Under the nose of a robotic mower one frame holds both front suspension arms and the sliding bumper. 3,000 a year.

Datum: the tub's flat underside, in the middle, level with the arms' axles. y is rearward.

- Tub: plastic, with screw bosses at (±74, 41), (±74, -41), (±64, -97) and 5 mm pegs at (±81, 48), whose spacing varies slightly.
- Arms: each swings on a 10 mm pin along y, at x ±100, 15 mm down, and is 56.5 mm wide over its bushes. Load on each pin 1 kN upward.
- Each arm's tail rests at x ±49, 32 mm down, on a 3 mm rubber pad (770 N). A 24 mm spring round it needs a seat 59 mm down.
- Bumper: two 12 mm rods at x ±26, 23 mm down, travel 10 mm, stopped at y -137. A 300 N push may come 280 mm off the middle, and must not jam it.
- Bumper switches: two hang 15 mm down from the tub at (±26, 48), over the rods. Their leads loop 49 mm down and rise into a cable gland at (0, 78).
- Cable glands: that one and four more, at (±71, -67) and (±70, 78), are 22 mm across and hang 25 mm down from the tub.
- Room: to y 110, and 75 mm down.
- Mud and water.

The bumper decides the length. With a friction of 0.15, a push 280 mm off the middle loses 2 x 0.15 x 280 / L of its force in the guides. I put the rod bushes in the two ends of a trunk 236 mm long, so L is 228 mm and 37% is lost; the bumper still slides.

A cross-piece 228 x 66 mm carries the arms. Each pin sits in two 4 mm walls, which gives 1000 / (2 x 10 x 4) = 12.5 MPa. Posts rise from the floor for the rubber pads, inside the springs.

An open box like this suits die-casting in A380: 4 mm walls, 1.5° of draft, everything drawn one way. Only the pin and bush holes are reamed afterwards.

Six pads 5 mm thick take the tub's screws. One peg hole is round and the other a slot, which takes up the plastic's varying spacing. Three 12 mm holes drain the floor.

The model, in build123d:

```python
"""Carrier. y is rearward and z up; the brief's datum lies at y = -545, z = 141 here."""

import math
from collections import namedtuple
from functools import cache
from build123d import *

DRAFT, CAST_DRAFT = 1.0, 1.5
PITCH = {3: 0.5, 4: 0.7, 5: 0.8, 14: 1.5, 16: 1.5}
LEAD_IN = 0.6
DOWEL = 5
DOWEL_PLAY = 0.1
FRONT_Y = -545
BAY_Z = 141
SWITCH_GLAND = (0, -467)
PIN_D = 10
ARM_PIVOT_X = 100
ARM_PIVOT_Z = 126
BUMP_STOP = (14, 3)
TAIL_Z = 112
SPRING_X = 49
CARRIER_X, CARRIER_HALF, CARRIER_NOSE, CARRIER_TAIL, CARRIER_FLOOR, CARRIER_WALL = 114, 33, (56, -682), -446, 78, 4
CARRIER_SCREWS, CARRIER_DOWEL = [(74, -504), (74, -586), (64, -642)], (81, -497)
ROD_X = 26
ROD_Z = 118
ROD_BUSH = (14, 20)
SWITCH_Y = -497
UP, DOWN = Vector(0, 0, 1), Vector(0, 0, -1)
CUT = Mode.SUBTRACT


def tan(degrees):
    return math.tan(math.radians(degrees))


def both(points):
    """The points and their mirror images in the middle plane."""
    return [*points, *((-p[0], *p[1:]) for p in points if p[0])]


def other_side(shape):
    return shape.mirror(Plane.YZ)


def cone(at, d, height, draft=DRAFT, way=UP):
    """A round boss or core pin, d across at its root, narrowing by the draft; a negative draft widens it."""
    return Solid.make_cone(d / 2, d / 2 - height * tan(draft), height, Plane(at, z_dir=way))


def outline(points, radius=0.0, z=0.0):
    """A face through (x, y) corners, rounded alike, or each (x, y, r) by its own radius."""
    wire = Wire.make_polygon([(p[0], p[1], z) for p in points])
    face = Face(wire)
    for p in points:
        if r := p[2] if len(p) > 2 else radius:
            face = face.fillet_2d(r, [face.vertices().sort_by_distance((p[0], p[1], z))[0]])
    return face if face.normal_at().Z > 0 else -face


def pad(points, z0, z1, draft=DRAFT, radius=0.0):
    """An outline drawn at z0 and raised or sunk to z1, narrowing by the draft; a negative draft widens it."""
    if not draft:
        return Solid.extrude(outline(points, radius, z0), (0, 0, z1 - z0))
    flat = [Vector(p[0], p[1]) for p in points]
    turn = math.copysign(1, sum(a.cross(b).Z for a, b in zip(flat, flat[1:] + flat[:1])))
    shift, far = abs(z1 - z0) * tan(draft), []
    for k, p in enumerate(points):
        a, b = ((q - o).normalized() for o, q in ((flat[k - 1], flat[k]), (flat[k], flat[(k + 1) % len(flat)])))
        corner = flat[k] + UP.cross(a + b) * (turn * shift / (1 + a.dot(b)))
        r = p[2] if len(p) > 2 else radius
        far.append((corner.X, corner.Y, r and r - shift * turn * math.copysign(1, a.cross(b).Z)))
    rings = [outline(points, radius, z0).outer_wire().edges(), outline(far, 0, z1).outer_wire().edges()]
    sides = [side_of_pad(edge, min(rings[1], key=lambda e: (e @ 0.5 - edge @ 0.5).length + 1e3 * (e.geom_type != edge.geom_type))) for edge in rings[0]]
    return Solid(Shell([outline(points, radius, z0), outline(far, 0, z1), *sides])).fix()


def side_of_pad(near, far):
    """The plane or conical face between an edge of a pad's outline and its fellow at the far end."""
    ends = [far @ 0, far @ 1][::1 if (near % 0.5).dot(far % 0.5) > 0 else -1]
    if near.geom_type == GeomType.LINE:
        return Face(Wire.make_polygon([near @ 0, near @ 1, ends[1], ends[0]]))
    axis = Axis(near.arc_center, (near @ 0 - near.arc_center).cross(near % 0))
    return Face.revolve(Edge.make_line(near @ 0, ends[0]), math.degrees(near.length / near.radius), axis)


def rect(x0, x1, y0, y1):
    return [(x0, y0), (x1, y0), (x1, y1), (x0, y1)]


def about(x, y, width, length):
    return rect(x - width / 2, x + width / 2, y - length / 2, y + length / 2)


def turned(profile):
    """An (r, z) profile revolved about z."""
    return Solid.revolve(Face(Wire.make_polygon([(r, 0, z) for r, z in profile])), 360, Axis.Z)


def dowel_holes(x, y, z):
    """Cored downward for a dowel on each side: one is round, and the other a slot, which lets the moulding shrink."""
    d = DOWEL + DOWEL_PLAY + 2 * tan(2)
    return [cone((x, y, z + 1), d, 7, 2, DOWN), pad(about(-x, y, d + 1.5, d), z + 1, z - 6, 2, 2.5)]


Bore = namedtuple("Bore", "kind at way d depth point", defaults=[140])  # kind: drill and tap end in the drill's point, ream in a cone 1 mm deep; bore has a flat floor; chamfer is a cone of 90 degrees
BACK, FORE = Vector(0, 1, 0), Vector(0, -1, 0)


def chamfered(at, way, d):
    return Bore("chamfer", at, way, d, d / 2 + LEAD_IN)


def drilled_depth(hole):
    """How deep the drill's full diameter goes."""
    return hole.depth + (1.6 * PITCH[hole.d] if hole.kind == "tap" else 1 if hole.kind == "ream" else 0)


def bored(holes):
    """What the tools take out."""
    shapes = []
    for hole in holes:
        r, core = hole.d / 2, (hole.d - PITCH[hole.d] * (hole.kind == "tap")) / 2 if hole.kind == "tap" else hole.d / 2
        deep = drilled_depth(hole)
        profile = [(0, -2), (r, -2), (r, hole.depth), *([(core, hole.depth), (core, deep)] if hole.kind == "tap" else []), (0, deep + core / tan(hole.point / 2) * (hole.kind in ("tap", "drill")))]
        shapes.append(Plane(hole.at, z_dir=hole.way) * turned([(0, -0.4), (deep + 0.4, -0.4), (0, deep)] if hole.kind == "chamfer" else profile))
    return shapes


def machined(casting, holes):
    with BuildPart() as piece:
        add(casting)
        add(bored(holes), mode=CUT)
    return piece.part


def mirrored(shapes):
    return [*shapes, *map(other_side, shapes)]


def inset(plan, by):
    """A plan with its corners moved in, and its radii to suit."""
    flat = [Vector(p[0], p[1]) for p in plan]
    turn = math.copysign(1, sum(a.cross(b).Z for a, b in zip(flat, flat[1:] + flat[:1])))
    moved = []
    for k, p in enumerate(plan):
        a, b = ((q - o).normalized() for o, q in ((flat[k - 1], flat[k]), (flat[k], flat[(k + 1) % len(flat)])))
        corner = flat[k] + UP.cross(a + b) * (turn * by / (1 + a.dot(b)))
        moved.append((corner.X, corner.Y, *(r and r - by * turn * math.copysign(1, a.cross(b).Z) for r in p[2:])))
    return moved


TAIL_SPIGOT = TAIL_Z - 3
BUMP_POST = TAIL_SPIGOT - BUMP_STOP[1]


def carrier_wall(y, z):
    """Where a wall of the carrier that stands at y on top lies at a height."""
    return y + math.copysign((BAY_Z - z) * tan(CAST_DRAFT), FRONT_Y - y)


CARRIER_ENDS = [(CARRIER_NOSE[1], BACK), (CARRIER_TAIL, FORE)]
CARRIER_HOLES = [*(Bore("ream", (x, FRONT_Y - CARRIER_HALF, ARM_PIVOT_Z), BACK, PIN_D, 2 * CARRIER_HALF + 1) for x in (ARM_PIVOT_X, -ARM_PIVOT_X)),
                 *(chamfered((x, carrier_wall(FRONT_Y + CARRIER_HALF, ARM_PIVOT_Z), ARM_PIVOT_Z), FORE, PIN_D) for x in (ARM_PIVOT_X, -ARM_PIVOT_X)),
                 *(Bore("ream", (x, y, ROD_Z), way, ROD_BUSH[0], 6.5) for x in (ROD_X, -ROD_X) for y, way in CARRIER_ENDS),
                 *(chamfered((x, carrier_wall(y, ROD_Z), ROD_Z), way, ROD_BUSH[0]) for x in (ROD_X, -ROD_X) for y, way in CARRIER_ENDS)]


@cache
def carrier_casting():
    """A cross: its arms hold the suspension, and its nose and tail the bumper's bushes, 228 apart."""
    def form(wall):
        cross = inset([(*p, 7) for p in about(0, FRONT_Y, 2 * CARRIER_X, 2 * CARRIER_HALF)], wall)
        trunk = inset([(*p, 12) for p in rect(-CARRIER_NOSE[0], CARRIER_NOSE[0], CARRIER_NOSE[1], CARRIER_TAIL)], wall)
        return [pad(cross, BAY_Z, CARRIER_FLOOR + wall, CAST_DRAFT), pad(trunk, BAY_Z, ROD_Z - 16 + wall, CAST_DRAFT)]

    posts = [(x, FRONT_Y) for x in (SPRING_X, -SPRING_X)]
    with BuildPart() as carrier:
        add([*form(0), *(pad(about(x, y, 26, 26) if abs(x) > 70 else about(x - math.copysign(3, x), y, 22, 16), BAY_Z, BAY_Z - 5, CAST_DRAFT, 6) for x, y in both(CARRIER_SCREWS))])
        add([*form(CARRIER_WALL), *mirrored([pad(about(CARRIER_X, FRONT_Y, 40, 2 * (CARRIER_HALF - CARRIER_WALL)), BAY_Z, 102, CAST_DRAFT)])], mode=CUT)
        add([cone((*p, BUMP_POST), 17, BUMP_POST - CARRIER_FLOOR - 1, -CAST_DRAFT, DOWN) for p in posts])
        add([*(cone((*p, BUMP_POST - 3.5), 10, 30, -2, DOWN) for p in posts), *(cone((x, y, BAY_Z + 1), 5.9, 7, 2, DOWN) for x, y in both(CARRIER_SCREWS)), *dowel_holes(*CARRIER_DOWEL, BAY_Z),
             *(cone((x, FRONT_Y, CARRIER_FLOOR + 5), 12, 6, 3, DOWN) for x in (0, 85, -85)),
             pad(rect(-20, 20, SWITCH_Y - 6, SWITCH_GLAND[1] + 10), ROD_Z - 10, ROD_Z - 17, 3, 6)], mode=CUT)  # drains, and a window for the switches' leads
    return carrier.part


@cache
def make_carrier():
    return machined(carrier_casting(), CARRIER_HOLES)


result = make_carrier()
```
